Design the bracket that joins a robot finger's first servo to its knuckle. The servo's upright output axis is the datum, at mid-height of its case. The case is 20 mm wide and 23 mm high and ends 9.5 mm ahead of the axis; its top and bottom each have two plain 1.6 mm holes, 7.5 mm ahead and 8 mm to each side. A 16 mm horn turns below the case and a 12 mm pivot stands above it. The knuckle's level axis lies 30 mm ahead. Its two side plates bear on faces 28 mm apart, with screws 12.5 mm ahead, 8.25 mm above and below the middle, and butt against a front face 15 mm ahead. Palm plates lie 16 mm above and below; the lower one carries the horn on an octagonal pad, 16.4 mm across flats and 1.5 mm high. The fingertip, 180 mm ahead, can push 6.1 N up or down and 5.1 N sideways. The servo is limited to 50 °C. Twenty-five a year.

Between the case's end and the front face only 5.5 mm remain, so the yoke is a solid cross bar 5.4 mm thick with a collar that reaches back over the servo's head.

The collar is 5.6 mm deep, with walls 2.6 mm thick above and below and 2.4 mm at the sides. It fits the case with 0.1 mm of play on each side. The tip's push makes 6.1 × 0.1725 = 1.05 N m at the screws. Across the 23 mm case that is 46 N for each pair of screws. The sideways push makes 5.1 × 0.1725 = 0.88 N m, which is 55 N for each pair across the 16 mm between left and right.

It is printed solid in PLA on the cross bar, so the collar rises without support. The load then pulls across the layers, but only at about 2 MPa beside the screw holes.

A 16.6 mm round cut through the collar clears the horn and the pivot. The screws are countersunk, because the palm plates pass 1.8 mm away. The corners of the horn's pad reach 0.6 mm under the collar, with a gap of only 0.3 mm. Pilot holes for the side plates, 1.6 mm wide and 7 mm deep, are drilled in a jig.

The model, in CadQuery:

```python
"""Yoke. Grips the head of the spread servo and carries the knuckle's cheeks."""

import cadquery as cq

CLEAR = {1.6: 1.8, 2: 2.2, 2.5: 2.7, 3: 3.4, 4: 4.5, 5: 5.5, 6: 6.6}  # clearance holes by thread
LEAD_IN = 0.4
HEAD_X = -9.5
SERVO_Y = 11.5
SERVO_Z = 10
CASE_HOLE_X = (-7.5, 22.5)
CASE_HOLE_Z = 8
HORN_D = 16
CSK_D = 3.8
KNUCKLE_L = 30
LINK_Z, SLIP = 11, 0.1  # half height of a link; play at each face of a servo
BAR_NEAR, BAR_T, BAR_Y = 15, 5, 14  # cross bar: from the next axis, nominal thickness that places the screws (this bar is 5.4 thick), half length
BAR_SCREW_X, BAR_SCREW_Z, PILOT_D, PILOT_L = BAR_NEAR + BAR_T / 2, 8.25, 1.6, 7
YOKE_X, YOKE_TAB_Y, YOKE_Z, YOKE_SIDE_Y = 4, 11.2, 14.2, 12.5
SIDES = (1, -1)


def across_x(x):
    return cq.Workplane("YZ", origin=(x, 0, 0))


def both_sides(half):
    """An outline that is symmetric about its first axis, from one half."""
    return half + [(x, -y) for x, y in reversed(half)]


bar_x, front_x = -HEAD_X + SLIP, KNUCKLE_L - BAR_NEAR

bar = (
    across_x(bar_x)
    .polyline(both_sides([(BAR_Y, LINK_Z), (YOKE_TAB_Y, YOKE_Z), (-YOKE_TAB_Y, YOKE_Z), (-BAR_Y, LINK_Z)]))
    .close()
    .extrude(front_x - bar_x)
)

frame = (
    across_x(YOKE_X)
    .polyline(both_sides([(YOKE_SIDE_Y, SERVO_Y + 1), (YOKE_TAB_Y, YOKE_Z), (-YOKE_TAB_Y, YOKE_Z), (-YOKE_SIDE_Y, SERVO_Y + 1)]))
    .close()
    .rect(2 * (SERVO_Z + SLIP), 2 * (SERVO_Y + SLIP))
    .extrude(bar_x - YOKE_X)
)
mouth = frame.faces("<X").val().innerWires()[0]
frame = frame.newObject(mouth.Edges()).chamfer(LEAD_IN)

horn = cq.Workplane("XY").circle(HORN_D / 2 + 0.3).extrude(YOKE_Z, both=True)
yoke = bar.union(frame).cut(horn)

# servo screws, from above and below
for z in SIDES:
    plane = cq.Plane(origin=(-CASE_HOLE_X[0], 0, z * YOKE_Z), xDir=(0, 1, 0), normal=(0, 0, z))
    yoke = (
        yoke.copyWorkplane(cq.Workplane(plane))
        .pushPoints([(y * CASE_HOLE_Z, 0) for y in SIDES])
        .cskHole(CLEAR[2], CSK_D, 90, depth=YOKE_Z - SERVO_Y)
    )

# pilot holes in the ends of the bar
for y in SIDES:
    plane = cq.Plane(origin=(KNUCKLE_L - BAR_SCREW_X, y * BAR_Y, 0), xDir=(0, 0, 1), normal=(0, y, 0))
    yoke = (
        yoke.copyWorkplane(cq.Workplane(plane))
        .pushPoints([(z * BAR_SCREW_Z, 0) for z in SIDES])
        .hole(PILOT_D, PILOT_L)
    )

result = yoke
```
